A gearhead's hub grips a plain 19 mm motor shaft with a slit sleeve, and this part squeezes that sleeve. With z = 0 at the 27 mm shoulder in front of it, the sleeve is 23.97 mm outside and 15 long, with a 1.5 mm slit on each side along X. A 3.3 mm hole in the sleeve at z = 4.5, on +Y, is there to keep the part clocked. The joint must pass 19.1 N m both ways at 3,000 rpm, with imbalance under 10 g mm. The chamber round it is 80 mm across. A fitter reaches in only through a 16 mm hole above, parallel to Y at x = 17.5, z = 7, with a 5 mm hexagon key. 2,000 a year.

One screw must do the work, since there is one hole to reach it. I turn a C45 ring, 54 mm outside, 24 bore and 14 wide, slit it by 2 mm on +X and put an M6 screw across the slit, right under the access hole. At 13 kN it holds about 2π x 13 kN x 0.1 x 9.5 mm = 78 N m on the shaft, less the sleeve's stiffness, so four times the peak is in hand before that loss.

The screw lies 17.5 mm off the axis, which leaves 2.2 mm of steel between its clearance hole and the bore. Its head sinks into a counterbore, inside the 54 mm circle. Slit and counterbore make that side light, so a flat 23.3 mm from the axis takes metal off the other.

A spring pin, tight in a 3 mm hole here and free in the sleeve, keeps the slit and screw in place. The hole is off the middle, so the collar fits one way round only.

The model, in CadQuery:

```python
"""Clamp collar."""

import cadquery as cq

LEAD = 0.5  # lead-in chamfer
CLEARANCE = {3: 3.2, 4: 4.5, 5: 5.5, 6: 6.6, 8: 9}
COUNTERBORE = {5: 9.5, 6: 10.5}
ACCESS_OFFSET = 17.5
HUB_SLEEVE_D = 24
COLLAR_D, COLLAR_W, COLLAR_SLIT = 54, 14, 2
CLAMP_SCREW = 6
CLAMP_SEAT = 8
COLLAR_FLAT, COLLAR_FLAT_ANGLE = 23.3, 207  # from the axis; it balances slit, counterbore and screw
COLLAR_PIN = 3
COLLAR_PIN_Z = 4.5

collar = (
    cq.Workplane("XY")
    .circle(COLLAR_D / 2)
    .circle(HUB_SLEEVE_D / 2)
    .extrude(COLLAR_W)
    .edges("%CIRCLE")
    .chamfer(LEAD)
)

slit = cq.Workplane("XY").box(COLLAR_D, COLLAR_SLIT, COLLAR_W, centered=(False, True, False))
flat = (
    cq.Workplane("XY")
    .box(COLLAR_D, COLLAR_D, COLLAR_W, centered=(False, True, False))
    .translate((COLLAR_FLAT, 0, 0))
    .rotate((0, 0, 0), (0, 0, 1), COLLAR_FLAT_ANGLE)
)
collar = collar.cut(slit).cut(flat)

pin = cq.Workplane("ZX", origin=(0, 0, COLLAR_PIN_Z)).circle(COLLAR_PIN / 2).extrude(COLLAR_D)
collar = collar.cut(pin)

for d, start, plane in (
    (COUNTERBORE[CLAMP_SCREW], CLAMP_SEAT, "ZX"),
    (CLEARANCE[CLAMP_SCREW], 0, "ZX"),
    (CLAMP_SCREW, 0, "XZ"),
):
    bore = (
        cq.Workplane(plane, origin=(ACCESS_OFFSET, start, COLLAR_W / 2))
        .circle(d / 2)
        .extrude(COLLAR_D / 2)
    )
    collar = collar.cut(bore)

result = collar
```
